In a dosing pipette for water-based dyes, a steel piston moves 200 mm at up to 50 mm/s in a glass barrel of 16 mm bore, and this part seals between them. Measured up from the piston's lower face, the piston is 13.5 mm across, has a groove of 11.2 mm for an 11 x 1.5 mm O-ring at 5 mm, a neck of 12.8 mm from 13 to 16 mm, and then a shoulder of 15.4 mm. At the end of the stroke the barrel's floor is 3 mm below the piston. The whole plunger may need no more than 40 N, dye should not reach the steel from below, and a user must be able to change the part by hand. Fifteen a year, plus spares.

PTFE slides on glass with little drag and shrugs off dyes, but it has no spring. The O-ring supplies that. The seal is a closed cap over the piston, with a 13.7 mm bore that squeezes the ring from 1.5 to 1.25 mm, or 17 %.

Only a 3 mm band over the ring, turned to 16.06 mm, touches the glass. The rest is 15.8 mm and runs free, which keeps the drag low. The floor is 2 mm thick and stops 1 mm above the barrel's.

A 13 mm lip snaps into the neck. Two crossed slits, 7.9 mm deep, split it into four fingers that spread as it is pushed on. The ring stands 14.2 mm wide on its piston, so lip and bore each open to 14.8 mm with a 20° lead-in that does not cut it. The bore's lead-in starts below the slits, where the wall is whole.

A closed cap traps air that can push it off again. The ring closes the bore some 1.9 mm before the floor meets the piston, and about 360 mm³ of air is pressed into 85 mm³. That gives 3.2 bar, or 47 N on the 13.7 mm bore, against a lip that catches by only 0.25 mm a side. So the cap needs a vent in the piston, which is asked of the piston's designer: 1.5 mm wide, from the middle of its lower face up to a 1.5 mm cross hole in the neck, 14.5 mm up. The piston must get it before the seal is made. The lip lies 0.1 mm clear round the neck, and the air leaves by the slits. The closed cap still keeps the dye out.

The lip is 2.8 mm high, from 13.1 to 15.9 mm above the inside of the floor, which leaves 0.1 mm at each end of the neck. A 3 mm lip would fill the neck exactly, and a cap turned slightly short would not snap in. The price is that the piston can move up to 0.1 mm before the cap follows when the stroke reverses, which is 0.02 ml.

It is turned in one chucking, then slit on the mill.

The model, in build123d:

```python
"""Piston seal. A thin cap whose slit lip rides over the O-ring and snaps into the piston's neck; lip and bore each have a lead-in.
It lies loose on the steel: only the O-ring, squeezed 17 %, presses its band on the glass.
Its origin is the middle of its underside, 2 mm below the piston's lower face; z points up."""

import math
from build123d import *

BORE = 16
GROOVE_Z = 7
SEAL_H, SEAL_BORE, SEAL_LIP, SEAL_LIP_H, SEAL_SLIT = 17.9, 13.7, 13, 2.8, (2.38, 7.9)  # the lip has 0.1 of play at each end of the piston's neck
SEAL_MOUTH, SEAL_LEAD_ANGLE, SEAL_BLEND = 14.8, 20, 1  # lead-ins to ISO 3601-2, wider than the O-ring on its piston
LIP_LEAD, BORE_LEAD = [(SEAL_MOUTH - d) / 2 / math.tan(math.radians(SEAL_LEAD_ANGLE)) for d in (SEAL_LIP, SEAL_BORE)]
BORE_MOUTH_Z = SEAL_H - SEAL_SLIT[1] - 0.2  # the ring passes the slits' floors freely, and is squeezed only under them
WAYS = {"+X": (1, 0, 0), "-X": (-1, 0, 0), "+Y": (0, 1, 0), "-Y": (0, -1, 0), "+Z": (0, 0, 1), "-Z": (0, 0, -1)}
DOWN = (Align.CENTER, Align.CENTER, Align.MAX)
CUT = Mode.SUBTRACT


def at(x=0, y=0, z=0, up="+Z", along=None):
    """A place whose z axis points the way up, and whose x axis the way along."""
    return Plane((x, y, z), WAYS[along or ("+Y" if up[1] == "X" else "+X")], WAYS[up]).location


def turned(*points, mode=Mode.ADD):
    """Revolves an outline of (diameter, z) about the z axis."""
    with BuildSketch(Plane.XZ) as outline:
        Polygon(*[(d / 2, z) for d, z in points], align=None)
    revolve(outline.sketch, Axis.Z, mode=mode)


band, relief = BORE + 0.06, BORE - 0.2
with BuildPart() as seal:
    turned((0, 0), (BORE - 1.2, 0), (relief, 1.5), (relief, GROOVE_Z - 2.5), (band, GROOVE_Z - 1.5), (band, GROOVE_Z + 1.5), (relief, GROOVE_Z + 2.5), (relief, SEAL_H),
           (SEAL_MOUTH, SEAL_H), (SEAL_LIP, SEAL_H - LIP_LEAD), (SEAL_LIP, SEAL_H - SEAL_LIP_H), (SEAL_MOUTH, SEAL_H - SEAL_LIP_H),
           (SEAL_MOUTH, BORE_MOUTH_Z), (SEAL_BORE, BORE_MOUTH_Z - BORE_LEAD), (SEAL_BORE, 2), (0, 2))
    fillet(seal.edges().filter_by(GeomType.CIRCLE).sort_by_distance((SEAL_LIP / 2, 0, SEAL_H - LIP_LEAD))[0], SEAL_BLEND)
    with Locations(at(z=SEAL_H), at(z=SEAL_H, along="+Y")):
        Box(2 * BORE, *SEAL_SLIT, align=DOWN, mode=CUT)

result = seal.part
```
